The base of a material lift needs a member to tie its two leg sockets together and carry the mast between them. The sockets' inner side walls are 636 mm apart and reach from 47 to 157 mm above the floor. Two rear arms rest on the member at 152 mm above the floor, starting 124 mm either side of the middle, and two 6 mm mast plates are fixed to its front and top, 73 mm either side. At full load each leg brings in about 1.8 kN upward and 2.1 kN·m of twist. The base is knocked about on wet sites. One per lift, 1,500 a year.

Twist rules here, and a closed section takes it best. In an 80 × 80 × 4 mm square tube, 2.1 kN·m gives a shear stress of 2.1 × 10⁶ / (2 × 76² × 4) = 45 MPa. The upward force acts in the leg's middle, about 270 mm from the mast plate, and adds only some 17 MPa of bending. S355 carries both easily, and the flat faces give the plates and arms straight seams.

With its top at 152 mm, the tube's underside is 72 mm above the floor, higher than the sockets. It is sawn square to 636 mm and fits between the sockets, whose walls close both ends. Closed in like that, it needs a way out for hot gas during welding, so one 8 mm hole is drilled in the middle of the underside, where rain doesn't fall in. The whole base is powder-coated afterwards.

The model, in CadQuery:

```python
"""Cross beam, modelled on end: its length runs along Z from one end, and +Y is up in the lift."""

import cadquery as cq

BEAM = (80, 80, 4)
LEG_X = 348
SOCKET = (60, 110, 4)
BEAM_L = 2 * LEG_X - SOCKET[0]


def box_tube(w, h, wall, length):
    bore = (
        cq.Workplane("XY")
        .box(w - 2 * wall, h - 2 * wall, length, centered=(True, True, False))
        .edges("|Z")
        .fillet(wall)
    )
    return (
        cq.Workplane("XY")
        .box(w, h, length, centered=(True, True, False))
        .edges("|Z")
        .fillet(2 * wall)
        .cut(bore)
    )


blank = box_tube(*BEAM, BEAM_L)

result = (
    blank.faces("<Y")
    .workplane(centerOption="CenterOfBoundBox")
    .hole(8, BEAM[2])  # vent
)
```
